Two of these sit in each toy gearbox, 100,000 a year, as the middle stage that slows the drive first by 3:1 and then by 4:1. Along its fixed 2 mm pin, measured from the toy's middle plane where a mirror twin begins, the driving 10-tooth pinion (module 0.5, 20°, shift +0.3) spans 6.2 to 10.6 mm at a centre distance of 10 mm, and the driven 40-tooth gear (shift −0.3) spans 3 to 6 mm at 12.5 mm. A 5.4 mm seat for its outer face stands at 9.2 mm, another gear's teeth sweep past at 9.45 mm, and it runs greased at 800 rpm with up to 14 mN·m.

The centre distances fix the teeth: 30 to meet the driving pinion and 10 to drive the large gear. The small pinion gets a shift of +0.3 and the large rim −0.3, so both pairs keep their standard distances and the ten teeth stay thick at the root.

The worst tooth load is 14 mN·m / 2.5 mm = 5.6 N. Over 3 mm of face that bends the tooth with roughly 12 MPa, which moulded acetal can take.

The rim is 2.5 mm wide and ends at 9 mm, 0.2 mm short of its seat. The pinion reaches from 2.7 to 6.5 mm, so it covers its mate even when the gear drifts. A slim hub carries on to 0.1 mm from the middle plane and keeps the gear from sliding inward.

The stub of the gate would rub if it stood on the outer face. It sits in a dimple 0.6 mm deep, 4.5 mm from the axis and clear of the seat.

CAD program (build123d, mm):

```python
"""Compound gear."""

import math
from build123d import *

DRAFT, LEAST_DRAFT = 0.7, 0.55
DIMPLE_D, DIMPLE_DEPTH, DIMPLE_AT = 2, 0.6, {"compound": 4.5, "crank": -2.8, "tail": 3}  # a gate's stub on a running face lies in a dimple, this far from the axis
MODULE, PRESSURE, SHIFT, BACKLASH = 0.5, 20, 0.3, 0.05
PINION_TEETH = 10
COMPOUND_TEETH = 30
BORE = 2.1
HUB_D = 4


def polar(radius, angle):
    return Vector(radius, 0).rotate(Axis.Z, angle)


HUB_X = 0.1
OUTPUT_X = (3, 6)
COMPOUND_X = (6.5, 9)
UP = (Align.CENTER, Align.CENTER, Align.MIN)
DOWN = (Align.CENTER, Align.CENTER, Align.MAX)


def slope(angle):
    return math.tan(math.radians(angle))


def boss(spots, d, root, tip, mode=Mode.ADD, draft=DRAFT):
    """Round bosses or cores along z, d across at the tip and wider at the root."""
    radii = (d / 2 + abs(tip - root) * slope(draft), d / 2)[:: 1 if tip > root else -1]
    with Locations(*[(*tuple(spot)[:2], min(root, tip)) for spot in spots]):
        Cone(*radii, abs(tip - root), align=UP, mode=mode)


def holes(spots, d, start, end):
    with Locations(*[(*tuple(spot)[:2], min(start, end)) for spot in spots]):
        Cylinder(d / 2, abs(end - start), align=UP, mode=Mode.SUBTRACT)


def half_tooth(count, shift, radius):
    """Half the angle that an involute tooth takes up at a radius."""
    pitch, involute = MODULE * count / 2, lambda a: math.tan(a) - a
    base = pitch * math.cos(math.radians(PRESSURE))
    thickness = MODULE * (math.pi / 2 + 2 * shift * slope(PRESSURE)) - BACKLASH
    return math.degrees(thickness / 2 / pitch + involute(math.radians(PRESSURE)) - involute(math.acos(min(base / radius, 1))))


def teeth(count, shift, z):
    """The outline of a spur gear at the height z, with a tooth on +x."""
    pitch = MODULE * count / 2
    root, tip = pitch - MODULE * (1.25 - shift), pitch + MODULE * (1 + shift) - (0.07 if shift > 0 else 0)
    start = max(root, pitch * math.cos(math.radians(PRESSURE)))
    flank = lambda tooth, hand, radius: polar(radius, 360 * tooth / count + hand * half_tooth(count, shift, radius))
    edges = []
    for tooth in range(count):
        for hand in (-1, 1):
            edges.append(Edge.make_three_point_arc(*[flank(tooth, hand, r) for r in (start, (start + tip) / 2, tip)]))
            if start > root:
                edges.append(Edge.make_line(flank(tooth, hand, root), flank(tooth, hand, start)))
        edges += [Edge.make_line(flank(tooth, -1, tip), flank(tooth, 1, tip)), Edge.make_line(flank(tooth, 1, root), flank(tooth + 1, -1, root))]
    return Face(Wire(edges)).translate((0, 0, z))


def gear(count, shift, start, end):
    extrude(teeth(count, shift, start), amount=end - start, dir=(0, 0, 1))


def bore(d, start, end, land=None):
    """A bore with a lead-in at its end. Beyond a plain land from there, it widens by the draft."""
    holes([(0, 0)], d, start, end)
    if land:
        boss([(0, 0)], d, start, end - land, Mode.SUBTRACT, LEAST_DRAFT)
    with Locations((0, 0, end)):
        Cone(d / 2, d / 2 + 0.2, 0.3, align=DOWN, mode=Mode.SUBTRACT)


def gate_dimple(radius, face):
    boss([(radius, 0)], DIMPLE_D, face, face - DIMPLE_DEPTH, Mode.SUBTRACT, 5)


with BuildPart() as compound:
    gear(COMPOUND_TEETH, -SHIFT, *COMPOUND_X)
    gear(PINION_TEETH, SHIFT, OUTPUT_X[0] - 0.3, COMPOUND_X[0])
    boss([(0, 0)], HUB_D - 0.2, OUTPUT_X[0] - 0.3, HUB_X)
    bore(BORE, HUB_X, COMPOUND_X[1])
    gate_dimple(DIMPLE_AT["compound"], COMPOUND_X[1])

result = compound.part
```
